On a field robot, two gearboxes in each wheel unit drive chains that stretch with wear. Each must shift to tighten its chain, then stay put. This part joins gearbox and mounting plate.

Datum: the gearbox axis; x along the shift, in mm.

- Gearbox: 80 round, with a 60 pilot 3 high and four M6 threads on a 70 circle, at 45 degrees to x. Its body passes through the mounting plate from the far side.
- Mounting plate: 10 or 12 thick, with a window 81 wide and 88 long, and slots for four M8 screws at (±28, ±52). The screws come from the far side.
- Shift: 7 in all. An eccentric, 32 round and 4 off centre, pushes the gearbox's body out against the chain's pull. It sits on the mounting plate's far side, clamped by its own M8 screw.
- Load: up to 4.2 kN of chain pull along x.
- Some oil and damp.
- 80 a year.

The chain's pull has to be held by friction at any point of the shift. Four M8 screws at about 10 kN each, with a friction of 0.15, hold 6 kN against 4.2. For that they need threads in the slide itself, so I take 10 mm plate of 6061-T6, as deep as the screws can use.

The 0.15 is for dry faces. With oil between them it can fall to about 0.1, and the screws then hold only 4 kN, 0.2 short of the pull. So the faces are wiped dry before clamping, and the eccentric is left clamped against the gearbox. On its lever of 4 mm at most, that 0.2 kN is only 0.8 N m.

The plate is 104 x 124 mm with 12 mm corners. It is longer across the shift, where the screws stand beside the window, and overlaps the window on all sides at both ends of its travel.

It is laser-cut, but the 60 mm hole is bored, because the gearbox's pilot centres in it. Four 6.6 mm holes take the gearbox's screws, and the M8 holes are drilled and tapped. The plate is symmetrical, so it can't be fitted the wrong way round.

The model, in CadQuery:

```python
"""Gearbox slide."""

import math
import cadquery as cq

M6 = 6.6
GEAR_PILOT = 60
GEAR_PCD = 70
SLIDE = (104, 124)
SLIDE_T = 10
SLIDE_SCREWS = (56, 104)


def circle_of(diameter, count, start=45, centre=(0, 0)):
    """Points on a bolt circle."""
    turns = [math.radians(start + k * 360 / count) for k in range(count)]
    return [(centre[0] + diameter / 2 * math.cos(t), centre[1] + diameter / 2 * math.sin(t)) for t in turns]


def square_of(width, depth, centre=(0, 0)):
    """Four points on a rectangle."""
    return [(centre[0] + i * width / 2, centre[1] + j * depth / 2) for i in (-1, 1) for j in (-1, 1)]


def holes(points, diameter):
    """Through holes along Z."""
    return cq.Workplane("XY").pushPoints(points).circle(diameter / 2).extrude(SLIDE_T, both=True)


slide = (
    cq.Workplane("XY")
    .box(*SLIDE, SLIDE_T)
    .edges("|Z")
    .fillet(12)
    .cut(holes([(0, 0)], GEAR_PILOT))
    .cut(holes(circle_of(GEAR_PCD, 4), M6))
    .cut(holes(square_of(*SLIDE_SCREWS), 8))
)

result = slide
```
